An air cylinder raises a lifting arm by pushing on the arm's tail, and this part joins the two. The cylinder's eye is 19 mm wide with a 25.06 bore, midway between two tail plates that are 10 thick, 70 apart inside and reamed to 25 H7. Full air pressure brings 9.2 kN, and the eye swings on every lift, 600 times a day. On each plate's outer face lies a keeper cap, 52 across and 5 thick, with two countersunk M5 x 16 screws 13 apart about the centre. It must go in and out by hand for service. Forty a year are needed.

The eye loads the middle of a span of 80 mm between the plates' centres. Half the force at 35 mm gives 4.6 kN × 35 mm = 161 N m, and so 105 MPa in a 25 mm pin. Quenched and tempered 42CrMo4 takes that with a wide margin and gives the eye a hard surface to run on.

The pin is turned, then ground to 24.97 mm, so it pushes through the reamed plates by hand. It is 89.6 mm long, 0.4 less than the plates measure outside. The caps therefore seat on the plates and not on the pin.

Each end has two blind M5 threads 13 deep, for the 11 mm of screw that passes the cap. The ends have 0.5 mm lead-ins.

The model, in CadQuery:

```python
"""Tail pin."""

import cadquery as cq

PITCH = {5: 0.8}
EDGE = 0.5  # lead-in on turned corners
ARM_W = 70
TAIL_T = 10
PIN_NIP = 0.4
PIN_PLAY = 0.03  # the pin is ground to f7: it pushes through the tail plates by hand, and the cylinder's eye swings on it
PIN_D = 25
CAP_SCREWS = 13


def tapped(d, depth):
    """The cutter for a blind tapped hole, from z = 0 upward. A blind hole ends in the drill's point, and a blind thread has some plain core under it."""
    core, deep = round(d - PITCH[d], 1), depth + 3 * PITCH[d]
    return (
        cq.Workplane("XZ")
        .polyline([
            (0, 0),
            (d / 2, 0),
            (d / 2, depth),
            (core / 2, depth),
            (core / 2, deep),
            (0, deep + 0.3 * core),
        ])
        .close()
        .revolve(360, (0, 0, 0), (0, 1, 0))
    )


TAIL_PIN_L = ARM_W + 2 * TAIL_T - PIN_NIP
CAP_POINTS = [(0, -CAP_SCREWS / 2), (0, CAP_SCREWS / 2)]


def make_tail_pin():
    pin = (
        cq.Workplane("XY")
        .circle((PIN_D - PIN_PLAY) / 2)
        .extrude(TAIL_PIN_L)
        .faces("<Z or >Z")
        .edges()
        .chamfer(EDGE)
    )
    bore = tapped(5, 13)
    for x, y in CAP_POINTS:
        pin = pin.cut(bore.translate((x, y, 0)))
        pin = pin.cut(bore.mirror("XY").translate((x, y, TAIL_PIN_L)))
    return pin


result = make_tail_pin()
```
